Each arm of a spraying drone folds down for transport. This part joins the arm's tube to its hinge. Datum: x outward from the fold pin, z up from the tube's axis.

1. The tube is carbon, 50 mm outside and 46 inside.
2. The fold pin is 8 mm, at x 0, z -28, in two ears 30 mm apart. It turns in plain bushes of 10 mm outside diameter.
3. The frame's stop face is at x 12, 58 mm in diameter, round an opening 46 mm wide from z -20 to 21. A lug 18 mm wide carries the face up to z 42. Lift presses the part against it.
4. A latch lever lowers a 6 mm cross pin to x 73, z 36.5, and must hold the arm there. Its cheeks stand 18.4 mm apart and its roof is at z 44.5.
5. Leads in a 13 mm bundle, with their plugs, pass through the middle. A slit rubber bung for a 38 mm hole closes the inner end round them.
6. Lift: 440 N at x 590. Latch pull: 900 N on landing.

Spray and dust reach it. 1,600 a year.

Lift gives 440 x 590 = 260 N m. With the face pressure about 50 mm above the pin, the tongue is pulled with 5.2 kN. Its section beside the 10 mm bush bore is 29.8 x 8 mm, so it sees 22 MPa.

Ring, keel and latch rib run the same way, so one 6061-T6 extrusion gives all three. A 99 mm slice is bored, and the tongue and tooth are milled.

The tube sits 72 mm deep in a 50.3 mm bore, which leaves a film for adhesive. Two M4 screws from the sides and two through the keel key it as well. Flat ribs on the sides thicken the wall for the side threads.

The inner end keeps a 38 mm opening: wide enough for plugs, and the seat of the bung. The face bears on the stop outside the stop's own 46 mm opening, and the end of the latch rib bears on the lug.

The latch rib is 18 mm wide, inside the lever's cheeks. It is cut down beyond x 69.85, and the step forms the tooth behind which the cross pin drops.

The part in build123d (millimetres):

```python
"""Hinge sleeve."""

import math
from collections import namedtuple
from build123d import *

UP = (0, 0, 1)
FORE = (0, 1, 0)
BOTH = (1, -1)
PITCH = {3: 0.5, 4: 0.7, 5: 0.8, 6: 1.0, 8: 1.25, 9.73: 0.907, 10: 1.0, 20: 1.5}  # ISO 261, fine from M10 on; 9.73 is G1/8 of ISO 228
Bore = namedtuple("Bore", "at way d depth thread blind fit", defaults=(0, False, False))  # thread: its tapped length


def sin(degrees):
    return math.sin(math.radians(degrees))


def cos(degrees):
    return math.cos(math.radians(degrees))


def tan(degrees):
    return math.tan(math.radians(degrees))


TUBE_FROM = 18
ROOT_W = 58
HINGE_FACE = 12
HINGE_PIN_Z = -28
LUG_W = 18
CATCH_AT = (73, 36.5)
CATCH_D = 6
CATCH_PLAY = 0.15
TOOTH_TOP = 41.5
TOOTH_ROUND = 1.5
SLEEVE_TO, SLEEVE_FLATS, SLEEVE_WAY, SLEEVE_SEAT, KEEL_W, KEEL_TO, TONGUE_R = 90, 59, 38, 50.3, 29.8, 62, 9
KEY_PAD = 14  # a flat rib on each side carries the thread of the tube's key screw
BUSH = (8, 10, 12)  # ISO 3547 wrapped bush
SLEEVE_SCREWS = [*[Bore((42, s * SLEEVE_FLATS / 2, 0), (0, -s, 0), 4, 5, 5) for s in BOTH],
                 *[Bore((x, 0, HINGE_PIN_Z - TONGUE_R), UP, 4, 12.5, 12.5) for x in (36, 54)]]
SLEEVE_HOLES = [*SLEEVE_SCREWS, Bore((0, -KEEL_W / 2, HINGE_PIN_Z), FORE, BUSH[1], KEEL_W, fit=True)]


def outline(corners):
    """A sketch through corners (x, y) or (x, y, radius)."""
    if sum(a[0] * b[1] - a[1] * b[0] for a, b in zip(corners, [*corners[1:], corners[0]])) < 0:
        corners = corners[::-1]
    with BuildSketch() as sketch:
        Polygon(*[c[:2] for c in corners], align=None)
        for x, y, radius in [c for c in corners if len(c) == 3]:
            fillet(sketch.vertices().sort_by_distance((x, y, 0))[0], radius)
    return sketch.sketch


def span(x0, x1, y0, y1, radius=0):
    return outline([(x, y, radius) if radius else (x, y) for x, y in ((x0, y0), (x1, y0), (x1, y1), (x0, y1))])


def slab(sketch, start, end, plane=Plane.XY, mode=Mode.ADD):
    extrude(plane.offset(start) * sketch, amount=end - start, dir=plane.z_dir, mode=mode)


def spun(profile, at=Location(), mode=Mode.ADD):
    """Revolves corners (radius, z) about the z axis of a place."""
    revolve(at * (Plane.XZ * outline(profile)), Axis.Z.located(at), mode=mode)


def drill(holes):
    tools = []
    for hole in holes:
        core = hole.d - PITCH[hole.d] if hole.thread else hole.d
        tip = core / 2 / tan(59) if hole.blind else 0
        step = [(hole.d / 2, hole.thread), (core / 2, hole.thread)] if 0 < hole.thread < hole.depth else []
        profile = [(0, -0.5), (hole.d / 2, -0.5), *step, ((core if step else hole.d) / 2, hole.depth), (0, hole.depth + tip)]
        section = Face(Wire.make_polygon([(r * cos(20), r * sin(20), z) for r, z in profile]))
        tools.append(Plane(hole.at, z_dir=hole.way) * Solid.revolve(section, 360, Axis.Z))
    add(tools, mode=Mode.SUBTRACT)


def sleeve_section():
    with BuildSketch() as section:
        Circle(ROOT_W / 2)
        RectangleRounded(SLEEVE_FLATS, KEY_PAD, 1)
        add(span(-KEEL_W / 2, KEEL_W / 2, HINGE_PIN_Z - TONGUE_R, 0))
        add(span(-LUG_W / 2, LUG_W / 2, 0, TOOTH_TOP, 1))
        Circle(SLEEVE_WAY / 2, mode=Mode.SUBTRACT)
    return section.sketch


def tongue_side():
    with BuildSketch() as side:
        with Locations((0, HINGE_PIN_Z)):
            Circle(TONGUE_R)
            Rectangle(HINGE_FACE, 2 * TONGUE_R, align=(Align.MIN, Align.CENTER))
    return side.sketch


TOOTH_FACE, CATCH_REST = CATCH_AT[0] - CATCH_D / 2 - CATCH_PLAY, CATCH_AT[1] - CATCH_D / 2

with BuildPart() as sleeve:
    slab(sleeve_section(), HINGE_FACE, SLEEVE_TO, Plane.YZ)
    slab(tongue_side(), -KEEL_W / 2, KEEL_W / 2, Plane.XZ)
    slab(outline([(TOOTH_FACE - 4, TOOTH_TOP), (TOOTH_FACE, TOOTH_TOP, TOOTH_ROUND), (TOOTH_FACE, CATCH_REST), (SLEEVE_TO, CATCH_REST), (SLEEVE_TO, ROOT_W)]),
         -LUG_W, LUG_W, Plane.XZ, Mode.SUBTRACT)
    slab(span(KEEL_TO, SLEEVE_TO, -KEEL_W, KEEL_W), -ROOT_W, -ROOT_W / 2, mode=Mode.SUBTRACT)
    spun([(0, TUBE_FROM), (SLEEVE_SEAT / 2, TUBE_FROM), (SLEEVE_SEAT / 2, SLEEVE_TO - 0.8), (SLEEVE_SEAT / 2 + 0.8, SLEEVE_TO), (0, SLEEVE_TO)], Rot(0, 90, 0), Mode.SUBTRACT)
    drill(SLEEVE_HOLES)

result = sleeve.part
```
